- A fan wall in a cabinet stops 52 short of the floor, and 50 short of the roof. This part closes that gap, so hot air can't return to the fans.
- Datum: floor level, at the wall's back face.
- Side rails: 750 apart, from 0 to 50 high. The part is held by these.
- Wall: its side folds run back from 52 upward, with inner faces at least 375 from the centre.
- At the roof the same part is used upside down. There the rails end 48 from the datum, and the roof's folds reach 13 from it, with inner faces 371.5 from the centre.
- Pressure across it: about 70 Pa.
- Air behind it is warm.
- Needed: 120 a year.

With 70 Pa on it the part feels only 3 to 4 N, so fit matters more than strength. It is 2 mm S235, laser cut, folded once and welded between the rails.

It stands 65 high, which laps at least 13 behind the wall's edge. Between 16 and 48 it is 748 wide, to go in between the rails. These are already welded into the frame by then: a part of the full 750 has no play, and won't enter if they have drawn together by 0.5. The welds run along the full 32 and bridge the 1 at each side. Above and below that it narrows to 738. The lower notches clear the roof's folds by 2.5 at each side and 3 in height, and the upper ones let the sheet pass between the wall's folds. With those notches one shape serves at floor and roof. At the floor they leave about 120 mm2 open at each end. At 70 Pa that leaks some 1.6 litres a second, under 0.1% of the 2.2 m3/s that the fans move, so it can stay.

A 20 mm fold along the datum edge lies along the floor or roof. It keeps the long edge straight and makes the leak path there 20 long.

The model, in build123d:

```python
"""Baffle, drawn lying down: y is the height from the datum edge, and z = 0 is the face against the bulkhead, which is the fan wall.
Its corners are notched for the folds of roof and bulkhead."""

from itertools import pairwise
from build123d import *

UP = Vector(0, 0, 1)
FRONT = Vector(0, -1, 0)


def both(v):
    return [-v, v]


PLATE = 2
WIDTH = 850
TUBE = 50
OPEN_W = WIDTH - 2 * TUBE
BAFFLE_H, BAFFLE_NOTCH = 65, 6  # closes the bulkhead to floor and roof
BAFFLE_PLAY = 1  # to the rail at each side, bridged by the weld
GAP = 2
FOLD = 15
DOOR_FOLD = 20


def bend_radius(t):
    """Inside: one punch folds all the sheet, and bars bend on their thickness."""
    return max(t, PLATE)


def setback(t):
    return bend_radius(t) + t


MIDDLE = ((0, 0),)


def pull(sketch, plane, start, end, mode):
    """Extrudes a sketch between two levels over a plane, into the part that is being built."""
    extrude(plane.offset(min(start, end)) * sketch.sketch, abs(end - start), dir=plane.z_dir, mode=mode)


def slab(w, h, start, end, at=MIDDLE, r=0, mode=Mode.ADD, plane=Plane.XY):
    """An extruded rectangle at each spot, with corners of radius r."""
    with BuildSketch() as sketch:
        with Locations(*at):
            RectangleRounded(w, h, r) if r else Rectangle(w, h)
    pull(sketch, plane, start, end, mode)


def outline(corners):
    """A polygon; a third number rounds that corner."""
    with BuildSketch() as sketch:
        Polygon(*[corner[:2] for corner in corners], align=None)
        for u, v, r in (corner for corner in corners if len(corner) == 3):
            fillet(sketch.vertices().sort_by_distance((u, v, 0))[0], r)
    return sketch


def prism(corners, start, end, mode=Mode.ADD, plane=Plane.XY):
    pull(outline(corners), plane, start, end, mode)


def strip(path, t, start, end, plane=Plane.XZ):
    """Sheet that is folded square along this middle line."""
    points, r = [Vector(p) for p in path], bend_radius(t)
    lefts = [UP.cross(b - a).normalized() * t / 2 for a, b in pairwise(points)]
    sides = []
    for side in (1, -1):
        bends = [(*tuple(p + (a + b) * side)[:2], r if side * a.cross(b).Z > 0 else r + t) for p, (a, b) in zip(points[1:], pairwise(lefts))]
        sides += [tuple(points[0] + lefts[0] * side)[:2], *bends, tuple(points[-1] + lefts[-1] * side)[:2]][::side]
    prism(sides, start, end, plane=plane)


def flange(way, reach, length, depth, t, middle=(0, 0)):
    """Folds an edge of a sheet that lies under z = 0 down, or up if the depth is negative; reach is to the outer face."""
    strip([(reach - setback(t) - t, -t / 2), (reach - t / 2, -t / 2), (reach - t / 2, -depth)], t, *both(length / 2), Plane(middle, way, way.cross(UP)))


narrow, notch = OPEN_W - 2 * BAFFLE_NOTCH, FOLD + 1
with BuildPart() as baffle:
    slab(OPEN_W - 2 * BAFFLE_PLAY, TUBE - GAP - notch, -PLATE, 0, [(0, (TUBE - GAP + notch) / 2)])
    slab(narrow, BAFFLE_H - 2 * PLATE, -PLATE, 0, [(0, BAFFLE_H / 2 + PLATE)])
    flange(FRONT, 0, narrow, DOOR_FOLD, PLATE)

result = baffle.part
```
